- Sits in the joint between the lower and upper handle tubes of a mower, one on each side.
- Datum: the lower tube's axis and the joint bolt's axis, which cross at right angles.
- Lower tube: 22 mm, round. It is straight to 9 mm past the bolt, then bends away from the flat end on a 35 mm radius.
- Upper tube: its end is pressed flat, 33.7 mm wide and 3 mm thick, and lies parallel to the lower tube with its near face 13 mm from that tube's axis. It starts 53 mm below the bolt.
- An M8 bolt, tightened by a hand knob, clamps the joint. An M6 stud in the flat end passes into the lower tube 42 mm below the bolt.
- Bolt and stud carry the handle's bending; the saddle carries the clamp and must stop the flat end rocking.
- Outdoors, often taken apart for storage.
- 100,000 a year.

A flat strip on a round tube touches along one line and rocks. The saddle gives each of them a channel. I mould it in PA6-GF30, which is stiff enough for a hand-tightened clamp and doesn't scrape the tubes' coating.

The tubes leave 13 - 11 = 2 mm for the floor. On one side two lips reach down to the lower tube's middle and hold it between them. On the other, two lips 3 mm high, as deep as the flat end, hold it with 0.1 mm of play on each side. The lips are about 2.8 mm thick at the root and drafted, so the part leaves a plain two-part mould.

It is 81 mm long, from the start of the flat end to 28 mm past the bolt, so both fasteners pass through it. The lower tube bears on the first 53 + 9 = 62 mm; the last 19 mm, past the start of its bend, only guide the flat end. The holes for bolt and stud are 8.5 and 6.4 mm.

The part in FreeCAD (millimetres):

```python
"""Saddle. Between the lower tube and the upper one's flat end; the bolt and a stud through it carry the bending."""

from math import pi, radians, tan
import FreeCAD as App
import Part
from FreeCAD import Vector

WALL = 2.5
DRAFT = 0.75
SIDES = (-1, 1)  # the two lips of a channel, at -x and +x
TUBE_D, TUBE_WALL, LOWER_X, UPPER_X = 22, 1.5, 211, 216
DOWEL_Y = 466
JOINT_Y = 508
FLAT_Y = 455

FLAT_W, FLAT_X = pi * (TUBE_D - TUBE_WALL) / 2 + TUBE_WALL, UPPER_X + TUBE_D / 2 - 2 * TUBE_WALL


def channel(y0, y1, w, z0, z1):
    """Two lips, w apart, that rise from z0 to z1."""
    lip = WALL + 0.3
    a, b, h = lip / 2, (y1 - y0) / 2, abs(z1 - z0)
    d = h * tan(radians(DRAFT))
    # a wedge narrows along its own y, which is turned to +z or -z
    turn = App.Rotation(Vector(1, 0, 0), 90 if z1 > z0 else -90)
    lips = []
    for s in SIDES:
        wedge = Part.makeWedge(-a, 0, -b, d - b, d - a, a, h, b, b - d, a - d)
        wedge.Placement = App.Placement(Vector(s * (w + lip) / 2, (y0 + y1) / 2, z0), turn)
        lips.append(wedge)
    return lips


z0, z1, w, ends = TUBE_D / 2, FLAT_X - LOWER_X, FLAT_W / 2 + WALL + 0.4, (FLAT_Y - JOINT_Y, 28)

plate = Part.makeBox(2 * w, ends[1] - ends[0], z1 - z0, Vector(-w, ends[0], z0))
lips = channel(*ends, TUBE_D, z0, 0) + channel(*ends, FLAT_W + 0.2, z1, z1 + 2 * TUBE_WALL)
bolt = Part.makeCylinder(8.5 / 2, 20)
stud = Part.makeCylinder(6.4 / 2, 20, Vector(0, DOWEL_Y - JOINT_Y, 0))

result = plate.multiFuse(lips).cut(bolt).cut(stud).removeSplitter()
Part.show(result)
```
